The rear of a picture frame is a 163 x 214 mm board with a 103 x 154 mm window in its middle. A separate door, 102.4 x 153.4 mm, sits centred in the window, flush with the board. One piece is wanted that covers both and joins them.

- Seen from behind, the door stays attached along its right edge and swings outward until it lies over the border, about 175 degrees. Its other three edges are free.
- It is opened by hand whenever the picture is changed.
- Pull on the joined edge: 4 N at most, when the frame is lifted by a stand fixed to the door.
- 3 mm eyelet barrels pass through at (−56.5, ±40), (0, 85.5), (−60, 0) and (69, −95.5), from the board's middle, x right and y up.
- Thickness up to 0.2 mm, as the eyelets are short.
- Dry rooms; 50,000 a year.

Book cloth, glued on, can be both the cover and the hinge. It bends where card would crack, and sized cloth does not fray at a cut edge. At 0.2 mm it takes little of the eyelets' length. The pull is small for it: 4 N over 154 mm of fold is 0.13 MPa.

The cloth has the board's outline, 163 x 214 mm. A slit 0.3 mm wide runs round the top, left and bottom of the door, directly over the gap in the board. The right side is left whole and becomes the fold. Because the cloth lies on the outer face, the two board edges move apart as the door swings out, so they do not jam.

Five 3.2 mm holes match the eyelets, and pins through them can line the cloth up for gluing. One stroke of a steel-rule die cuts outline, slit and holes together, which keeps the slit true to the holes.

The part in CadQuery (millimetres):

```python
"""Facing. Book cloth over panel and door, cut round three sides of the door: the fourth is its hinge."""

import cadquery as cq

FRAME_W = 165
FRAME_H = 216
BORDER = 31
FACING_T = 0.2
BACK_INSET = 1
BACK_W = FRAME_W - 2 * BACK_INSET
BACK_H = FRAME_H - 2 * BACK_INSET
DOOR_W, DOOR_H = FRAME_W - 2 * BORDER, FRAME_H - 2 * BORDER  # the window in the board
KNIFE = 0.3  # the hairline that the bevel of a single rule opens
CUT_Y = (DOOR_H - KNIFE) / 2
EYELET_HOLE = 3.2
CLIP_X = -56.5
CLIP_PITCH = 80
HANGER_INSET = 22.5
RIBBON_EYE = (69, -95.5)
CLIPS = [(CLIP_X, side * CLIP_PITCH / 2) for side in (1, -1)]
HANGERS = [(0, FRAME_H / 2 - HANGER_INSET), (HANGER_INSET - FRAME_W / 2, 0)]
EYELETS = [*CLIPS, *HANGERS, RIBBON_EYE]

door_cut = (
    cq.Workplane("XY")
    .moveTo(DOOR_W / 2, DOOR_H / 2)
    .lineTo(-DOOR_W / 2, DOOR_H / 2)
    .lineTo(-DOOR_W / 2, -DOOR_H / 2)
    .lineTo(DOOR_W / 2, -DOOR_H / 2)
    .threePointArc((DOOR_W / 2 + KNIFE / 2, -CUT_Y), (DOOR_W / 2, KNIFE - DOOR_H / 2))
    .lineTo(KNIFE - DOOR_W / 2, KNIFE - DOOR_H / 2)
    .lineTo(KNIFE - DOOR_W / 2, DOOR_H / 2 - KNIFE)
    .lineTo(DOOR_W / 2, DOOR_H / 2 - KNIFE)
    .threePointArc((DOOR_W / 2 + KNIFE / 2, CUT_Y), (DOOR_W / 2, DOOR_H / 2))
    .close()
    .extrude(FACING_T)
)

facing = (
    cq.Workplane("XY")
    .rect(BACK_W, BACK_H)
    .pushPoints(EYELETS)
    .circle(EYELET_HOLE / 2)
    .extrude(FACING_T)
    .cut(door_cut)
)

result = facing
```
